An antenna mast, a 31.75 mm aluminium tube with a 1.6 mm wall, stands upright through a horizontal box tube. The box is 50.8 mm square with 1.6 mm walls, and the mast is centred in it. One M6 bolt crosses both, with its head and lock nut on the outer faces of the box.

Tightening the bolt would pull the thin walls in towards the mast. Design what goes on the bolt between each wall and the mast to stop that. Datum: the mast's axis; the inner faces of the walls are 23.8 mm from it on either side. Allow for 3 kN of bolt force. The pieces are put in from the box's open end, beside the mast, before the bolt goes through. It stays dry. Two per aircraft, 6 a year.

From the mast's surface to the wall there are 23.8 − 15.875 = 7.925 mm. A plain sleeve 7.9 mm long fills that, but the 0.025 mm to spare is less than the tubes and the saw vary by. So each one is sawn to 8.4 mm and rubbed down on abrasive paper, to about 7.9 mm, until it just slides in from the side before the bolt. The model below shows it as fitted, 7.9 mm long.

Standard 6061 tube of 9.525 × 1.6 mm has a 6.3 mm bore, so it centres itself on the M6 bolt. Its ring of 40 mm² carries 3 kN at 75 MPa, well under the alloy's 276. Apart from that fitting, sawing is the whole job, and tumbling takes off the burrs that would otherwise hold it off its faces.

The end towards the mast is square, although the mast is round, so it touches only along the mast's crown. Shaping it to the curve would mean turning each piece to the right angle at assembly. I keep it plain and accept that it beds in. Two strips of the ring bear, each 1.6 mm long, and at 276 MPa they must be 3000 / (2 × 1.6 × 276) = 3.4 mm wide, which flattens the crown by 1.7² / (2 × 15.9) = 0.09 mm.

The mast must be backed from within, for the sleeves pass the bolt's force on to it. Even spread over the 50.8 mm of mast inside the box, 3 kN would bend its hollow wall at 0.318 × 3000 × 15.1 / (50.8 × 1.6² / 6) = 665 MPa, against 276: it would start to flatten at about 1.2 kN at best. So I ask the mast's designer for a solid 6061 plug in the bore at the bolt, 28.4 mm in diameter and 20 mm long, glued in and then drilled through together with the mast. A groove along it, 7 mm wide and 8 mm deep, a quarter turn from the bolt, lets the antenna's cable past. The plug weighs 29 g. With it the wall is squeezed between sleeve and plug instead of bending, and the 3 kN is met.

The lock nut gets 2.5 N m on top of its own drag, which pulls at most 2500 / (0.15 × 6) = 2.8 kN. On a mast without the plug it must be run up only until the sleeves no longer turn under a light push with a thin screwdriver, for the gap beside the mast is too narrow for a finger. It holds without tension, and the bolt carries the mast in shear.

The part in build123d (millimetres):

```python
"""Mast spacer. z = 0 is the end on the box's wall, 23.8 mm from the mast's axis; z runs along the bolt towards the mast."""

from build123d import *

MAST_SPACER = (9.525, 1.6, 7.9)  # diameter, wall, length as fitted (sawn to 8.4): it keeps the bolt from crushing the beam
PITCH = {3: 0.5, 4: 0.7, 5: 0.8, 6: 1, 8: 1.25, 10: 1.5}


def drill(holes):
    """Cuts holes in the piece that is being built; a tapped one goes on at its core size."""
    tools = []
    for h in holes:
        axis = Plane(origin=h.at, z_dir=h.along)
        tool = Solid.make_cylinder(h.d / 2, h.tap or h.depth, axis)
        tools.append(tool + Solid.make_cylinder(round(h.d - (h.pitch or PITCH[h.d]), 1) / 2, h.depth, axis) if 0 < h.tap < h.depth else tool)
    if tools:
        add(tools, mode=Mode.SUBTRACT)


def round_tube(d, wall, length, holes=()):
    with BuildPart() as tube:
        with BuildSketch():
            Circle(d / 2)
            Circle(d / 2 - wall, mode=Mode.SUBTRACT)
        extrude(amount=length)
        drill(holes)
    return tube.part


result = round_tube(*MAST_SPACER)
```
